- The gripping face of one jaw on a rover that picks up stones up to 80 mm across.
- Datum: the jaw's rear pivot is (0, 0); x is forward, and the stone lies toward −y. The jaw moves without turning.
- It is held between two 8 mm acrylic plates, 15.4 mm apart, by M4 bolts at (56, −23.5) and (70, −25). The plates end at x = 84, and their edges toward the stone lie at y = −30.7.
- A link, 15 thick and 14 wide, swings between the plates about (40, −22). With the jaws open it slopes 29° back toward the stone's side.
- Three rubber strips, 1.5 thick and 9 wide, must meet the stone at y = −37.5.
- Grip: up to 65 N, also at the tip near x = 90.
- Sand and sun. Two a year.

A wide face must join a narrow web that fits between the plates. Powder printing in PA12 makes that in one piece, and for two a year it needs no tool.

The face is 5 mm thick, 34 high and 64 long, up to x = 90. It passes 0.3 mm in front of the plates' edges, so they back it up when a stone presses off centre. The web fills the 15.4 mm gap and takes both bolts. With 65 N at the tip, 20 mm ahead of the front bolt, it sees only about 2.5 MPa.

With the jaws open the link dips through the plane of the face. The rear of the face is therefore notched, 16 mm wide, back from x = 42, and the rubber strips begin just ahead of that. A 5 mm rib behind the tip stiffens the edge that scrapes the ground, and clears the plates by 1 mm.

The model, in build123d:

```python
"""Finger."""

import math
from build123d import *

Z = Vector(0, 0, 1)
CLEAR = {2: 2.4, 2.5: 2.9, 3: 3.4, 4: 4.5, 5: 5.5, 6: 6.6, 6.35: 6.8}
JAW_GAP = 15.4
DRIVE_PIVOT = (36, 48)
GUIDE_PIVOT = (76, 26)
PAD_Y = -37.5
PAD_T = 1.5
FINGER_BACK, FINGER_TIP, FINGER_H, FINGER_T = 26, 90, 34, 5
FINGER_HOLES = [(56, -23.5), (70, -25)]


def level(z, points):
    return [(x, y, z) for x, y in points]


def frame(at=(0, 0, 0), z=Z, x=None):
    return Location(Plane(origin=at, z_dir=z, x_dir=x))


def outline(corners, plane=Plane.XY):
    """A face through corners (u, v), or (u, v, radius) where they are rounded."""
    points, ends = [Vector(*c[:2]) for c in corners], []
    for k, corner in enumerate(corners):
        here, r = points[k], corner[2] if len(corner) > 2 else 0
        a, b = ((points[n % len(points)] - here).normalized() for n in (k - 1, k + 1))
        half = math.acos(max(-1, min(1, a.dot(b)))) / 2
        ends.append((here + a * r / math.tan(half), here + (a + b).normalized() * (r / math.sin(half) - r), here + b * r / math.tan(half)) if r else (here,))
    edges = []
    for this, following in zip(ends, ends[1:] + ends[:1]):
        if len(this) == 3:
            edges.append(Edge.make_three_point_arc(*this))
        if (following[0] - this[-1]).length > 1e-6:
            edges.append(Edge.make_line(this[-1], following[0]))
    return plane * Face(Wire(edges))


def sink(profile, way, mouths):
    """Cuts a round hole of that (radius, depth) profile from each mouth."""
    tool = Solid.revolve(outline([(0, 0), *profile, *([(0, profile[-1][1])] if profile[-1][0] else [])], Plane.XZ), 360, Axis.Z)
    add([frame(mouth, way) * tool for mouth in mouths], mode=Mode.SUBTRACT)


def drill(d, depth, way, mouths, blind=False, lead=0):
    mouth = [(d / 2 + lead, 0), (d / 2, lead)] if lead else [(d / 2, 0)]
    sink([*mouth, (d / 2, depth), *([(0, depth + 0.3 * d)] if blind else [])], way, mouths)


def block(x, y, z, mode=Mode.ADD):
    add(Solid.make_box(x[1] - x[0], y[1] - y[0], z[1] - z[0], Plane((x[0], y[0], z[0]))), mode=mode)


GUIDE_STEP = GUIDE_PIVOT[0] - DRIVE_PIVOT[0], GUIDE_PIVOT[1] - DRIVE_PIVOT[1]

face, back, h = PAD_Y + PAD_T, PAD_Y + PAD_T + FINGER_T, FINGER_H / 2
with BuildPart() as finger:
    block((FINGER_BACK, FINGER_TIP), (face, back), (-h, h))
    block((FINGER_TIP - 5, FINGER_TIP), (back, back + 5), (-h, h))
    extrude(outline([(GUIDE_STEP[0] + 9, back), (FINGER_TIP - 5, back), (FINGER_TIP - 5, back + 8), (GUIDE_STEP[0] + 9, back + 15)]), JAW_GAP / 2, both=True)
    block((FINGER_BACK, GUIDE_STEP[0] + 2), (face, back), (-JAW_GAP / 2 - 0.3, JAW_GAP / 2 + 0.3), Mode.SUBTRACT)
    drill(CLEAR[4], JAW_GAP, Z, level(-JAW_GAP / 2, FINGER_HOLES))

result = finger.part
```
